This is the sliding upper post of a stand that holds a camera stabiliser. It sets the height and carries the stand's head.

Heights are from the lock screw, an M4 that comes in from one side. The outer post has a 30.2 mm bore and ends 49 mm above the screw when the stand is fully up. The post must slide 100 mm down from there. The head's fitting sits on your top end, 210 mm above the screw, and its stub goes 20 mm inside. A plug in your bottom end reaches 7 mm above and below the screw and has the thread for it. Stub and plug will be made to suit your bore.

The head carries 77 N, 252 mm in front of the post. 3,000 a year.

The post sees a steady bending moment of 77 × 252 = 19.4 N m along its free length.

A stock 6061-T6 tube, 30 mm across with a 2 mm wall, slides in the 30.2 mm bore as it comes. Its section modulus is 1,155 mm³, so the stress is 17 MPa.

Sag from play matters more than strength. With the stand up, 56 mm of the post stays inside the outer one. A play of 0.2 mm over that length lets the head drop about 0.9 mm at 252 mm reach, which is harmless for balancing.

The tube is sawn to 217 mm, from 7 mm below the lock screw to the head's fitting. One 4.5 mm hole through one wall lets the screw reach the plug. Anodising is the only coat.

The part in FreeCAD (millimetres):

```python
"""Inner post, drawn fully up on its own axis. z is the height over the floor; the lock screw comes in from +x at z = 241."""

import FreeCAD as App
import Part
from FreeCAD import Vector

BAR_Z = 430  # the axis of the stabiliser's handlebar over the floor
CLEAR = {2: 2.4, 2.5: 2.9, 3: 3.4, 4: 4.5, 5: 5.5}
REST_Z = BAR_Z + 31
REST_STEP = (2, 33)
POST_LOCK_Z = 241
MAST_D, MAST_WALL, POST_PLUG_L = 30, 2, 14
MAST_Z = POST_LOCK_Z - POST_PLUG_L / 2
SPIGOT_COLLAR_H = 12
HEAD_BLOCK_Z = REST_Z + REST_STEP[0]
MAST_TOP = HEAD_BLOCK_Z - SPIGOT_COLLAR_H
X = Vector(1, 0, 0)


def drilled(shape, points, way, d, depth):
    """Holes from points on a face, along way."""
    return shape.cut([Part.makeCylinder(d / 2, depth, Vector(*p), way) for p in points])


def pipe(d, wall, start, end):
    outer = Part.makeCylinder(d / 2, end - start, Vector(0, 0, start))
    inner = Part.makeCylinder(d / 2 - wall, end - start, Vector(0, 0, start))
    return outer.cut(inner)


piece = pipe(MAST_D, MAST_WALL, MAST_Z, MAST_TOP)
piece = drilled(piece, [(0, 0, POST_LOCK_Z)], X, CLEAR[4], MAST_D)

result = piece
Part.show(result)
```
